At the crawler's nose, a camera and a ring lamp look forward along the pipe. Design what holds them on the base plate. Datum: the plate's top, midway between its two M4 threads, which lie at x = ±14.

The optical axis is 31 mm up. The lamp's rear face stands 18 mm ahead of the datum, and the plate itself ends at 19 mm. The camera body is 38 × 38 × 30 mm and goes behind. Its lens barrel is 16 mm across and 13 mm long, with M3 threads 14 mm either side. The lamp is 48 mm across and 9.5 mm deep over its LEDs, and the same two M3 screws pass through it into the camera.

The lens must not end behind the LEDs, or they will glare into it. Together they weigh about 100 g. Dry pipe, 20 a year.

Glare sets the thickness. The barrel is 13 mm long and the lamp takes 9.5, so at most 3.5 mm of bracket may lie between camera and lamp. I use 3 mm sheet, which leaves the lens 0.5 mm ahead of the LEDs and is ample for 100 g.

An angle with one bend is enough. It is laser-cut from 5052, tumbled and left bare. The upright is 48 mm wide and 56 mm high, so it backs the whole lamp, whose top is 55 mm up. Its top corners are rounded to 5 mm.

A 17 mm hole passes the barrel with 0.5 mm all round, and 3.4 mm holes pass the shared screws. The foot runs back under the camera, 28 mm long, with two 4.5 mm holes. The camera's underside is 12 mm above the plate, so it clears the foot and its button-head screws by nearly 7 mm.

The part in CadQuery (millimetres):

```python
"""Camera bracket. y points forward and z up; the brief's datum is at (0, 266, 97)."""

import cadquery as cq

BEAM_T = 8
BEAM_Z = 71
RAIL_Z1 = BEAM_Z + BEAM_T
POST_H = 15
PLATE_T = 3
PLATE_Z = RAIL_Z1 + POST_H + PLATE_T  # its top
TAIL_CORNER = 5
BRACKET_T, BRACKET_R, BRACKET_W, BRACKET_H, BRACKET_FOOT, BRACKET_Y = 3, 3, 48, 56, 28, 284
BRACKET_SCREWS = [(x, 266) for x in (-14, 14)]
CAMERA_Z = 128
LENS_HOLE = 17
CAMERA_SCREW_X = 14
CLEAR = {2.5: 2.7, 3: 3.4, 4: 4.5, 5: 5.5}

outer_r = BRACKET_R + BRACKET_T

bracket = (
    cq.Workplane("YZ")
    .moveTo(BRACKET_Y - BRACKET_FOOT, PLATE_Z)
    .lineTo(BRACKET_Y - outer_r, PLATE_Z)
    .tangentArcPoint((outer_r, outer_r))
    .lineTo(BRACKET_Y, PLATE_Z + BRACKET_H)
    .lineTo(BRACKET_Y - BRACKET_T, PLATE_Z + BRACKET_H)
    .lineTo(BRACKET_Y - BRACKET_T, PLATE_Z + outer_r)
    .tangentArcPoint((-BRACKET_R, -BRACKET_R))
    .lineTo(BRACKET_Y - BRACKET_FOOT, PLATE_Z + BRACKET_T)
    .close()
    .extrude(BRACKET_W / 2, both=True)
)
bracket = bracket.edges("|Y").edges(">Z").fillet(TAIL_CORNER)

# screw holes in the foot
bracket = (
    bracket.copyWorkplane(cq.Workplane("XY", origin=(0, 0, PLATE_Z + BRACKET_T)))
    .pushPoints(BRACKET_SCREWS)
    .hole(CLEAR[4], BRACKET_T)
)

# lens and camera screw holes in the upright
camera_plane = cq.Workplane("XZ", origin=(0, BRACKET_Y - BRACKET_T, CAMERA_Z))
bracket = bracket.copyWorkplane(camera_plane).pushPoints([(0, 0)]).hole(LENS_HOLE, BRACKET_T)
bracket = (
    bracket.copyWorkplane(camera_plane)
    .pushPoints([(-CAMERA_SCREW_X, 0), (CAMERA_SCREW_X, 0)])
    .hole(CLEAR[3], BRACKET_T)
)

result = bracket
```
